- Sits under the loose lid of a chiller's tank and keeps the lid centred over the filling opening, also on a 10° slope.
- Opening: 120 × 80 mm, corner radius 2 mm, in a deck 1 mm thick.
- Lid: flat plate, 140 × 100 mm, resting on the deck.
- Handle on top of the lid: two M4 threads, 96 mm apart on the long centreline. Their screws come from below through pan and lid.
- Room: the liquid stands 36 mm below the lid's underside.
- The lid is lifted straight up and dropped back by hand, often without looking.
- Vapour of water or glycol condenses on it at down to -15 °C; the drops should return to the tank.
- 1,000 a year.

The lid only rests on the deck, and on a 10° slope a wet one could slide: tan 10° = 0.18 is about the friction of wet steel. A shallow tray with its rim pointing down stops it at the edge of the opening.

- **Size.** It measures 118.4 × 78.4 mm, 0.8 mm less than the opening on each side. That lets it drop in easily, and the lid, 10 mm larger all round, still covers at least 9 mm.
- **Rim.** It is 9 mm high, so it reaches 8 mm below the deck. Condensate runs down it and falls into the tank, well above the liquid.
- **Corners.** They are left open, so four plain folds make the tray without welding, and the opening's rounded corners are cleared.
- **Material.** 1 mm 304, laser cut, folded, deburred and passivated, withstands the vapour.
- **Fixing.** Two 5 mm holes let the handle's screws clamp pan and lid together.

The model, in CadQuery:

```python
"""Lid pan, drawn upside down: the rim points up, and the face that lies against the lid is at z = 0."""

import cadquery as cq

STAINLESS = 1
CLEAR = {3: 4, 4: 5}
BEND_PLAY = 0.8
OPENING, LOCATOR_H = (120, 80), 9  # under the lid
HANDLE_SPAN = 96


def channel(width, length, height, t):
    """Sheet folded up along the two sides parallel to Y, with inside bend radius t."""
    inside = (
        cq.Workplane("XY", origin=(0, 0, t))
        .box(width - 2 * t, length, height - t, centered=(True, True, False))
        .edges("|Y and <Z")
        .fillet(t)
    )
    return (
        cq.Workplane("XY")
        .box(width, length, height, centered=(True, True, False))
        .edges("|Y and <Z")
        .fillet(2 * t)
        .cut(inside)
    )


def tray(width, length, height, t):
    """Pan with four flanges and open, relieved corners."""
    ends = channel(width, length - 5 * t, height, t)
    sides = channel(length, width - 5 * t, height, t).rotate((0, 0, 0), (0, 0, 1), 90)
    return ends.union(sides)


pan = tray(OPENING[0] - 2 * BEND_PLAY, OPENING[1] - 2 * BEND_PLAY, LOCATOR_H, STAINLESS)

result = (
    pan.faces("<Z")
    .workplane(origin=(0, 0, 0))
    .rarray(HANDLE_SPAN, 1, 2, 1)
    .hole(CLEAR[4])
)
```
